- A transport rack has an upright steel angle at each corner. Between them a pallet of 1,000 x 880 mm is set down, often a little off. This part leads it in.
- Datum: top of the rack's frame is z = 0, the angle's inner face is y = 0 with the pallet on the -y side, and x runs from the rack's corner along that face.
- The angle's face reaches x = 94 and z = 40. Opposite faces are 1,050 and 944 mm apart.
- A second one of these sits on the other face of the same corner, so the first few millimetres from the corner are shared.
- Worst case: one edge of a 200 kg pallet comes down on two of them, about 0.5 kN downward and 0.85 kN outward on each.
- Painted steel frame, indoors, scraped daily.
- Eight to a rack, 1,600 a year.

Between bare corner angles the pallet can stand 25 mm off centre lengthwise and 32 mm across. The ramp brings it nearer the middle, and for that it needs a sloped top and a solid face below it.

I saw it from 10 mm flat bar in S235, 82 mm long and 40 mm high, and bevel one edge. It is welded to the angle, which backs it over its whole height, so the outward push is plain compression.

The bevel is 30° from vertical. It moves the pallet 8 mm sideways over 14 mm of drop and leaves a 2 mm land at the top. Below it, 26 mm of upright face holds the pallet.

With 10 mm on each side, the clear space is 1,030 × 924 mm: 15 and 22 mm of play round the pallet.

With the bevel's 8 mm, it catches a pallet that is up to 23 mm off centre lengthwise and 30 mm across. It doesn't widen the mouth: farther off, the pallet's edge can still land on the 2 mm land and the angle's 4 mm top and stay there. Such a pallet must be lifted and set down again before the rack is moved.

The piece runs from x = 12 to x = 94. Its neighbour is 10 mm thick, so the two pass with 2 mm between them.

The part in build123d (millimetres):

```python
"""Guide ramp. Leads the pallet in; its back is at y = 0, and x = 0 is the middle of its length, 53 from the rack's corner."""

import math
from build123d import *

TUBE = 40
RACK_Z = 275
ANGLE_TOP = 355
RAMP_L, RAMP_T, RAMP_LAND, RAMP_ANGLE = 82, 10, 2, 30


def contour(corners):
    """A face through corners (x, y), or (x, y, r) where one is rounded."""
    spots, edges, ends = [Vector(p[0], p[1]) for p in corners], [], []
    for k, corner in enumerate(corners):
        here = spots[k]
        back, on = (spots[k - 1] - here).normalized(), (spots[(k + 1) % len(spots)] - here).normalized()
        if len(corner) > 2:
            half = math.acos(back.dot(on)) / 2
            run, crown = corner[2] / math.tan(half), corner[2] / math.sin(half) - corner[2]
            ends.append((here + back * run, here + (back + on).normalized() * crown, here + on * run))
        else:
            ends.append((here,))
    for k, end in enumerate(ends):
        if (end[0] - ends[k - 1][-1]).length > 1e-6:
            edges.append(Edge.make_line(ends[k - 1][-1], end[0]))
        if len(end) > 1:
            edges.append(Edge.make_three_point_arc(*end))
    face = Face(Wire(edges))
    return face if face.normal_at().Z > 0 else -face


RAMP_H = ANGLE_TOP - RACK_Z - TUBE
RAMP_DROP = (RAMP_T - RAMP_LAND) / math.tan(math.radians(RAMP_ANGLE))

with BuildPart() as ramp:
    extrude(Plane.YZ * contour([(0, 0), (0, RAMP_H), (-RAMP_LAND, RAMP_H), (-RAMP_T, RAMP_H - RAMP_DROP), (-RAMP_T, 0)]), RAMP_L / 2, both=True)

result = ramp.part
```
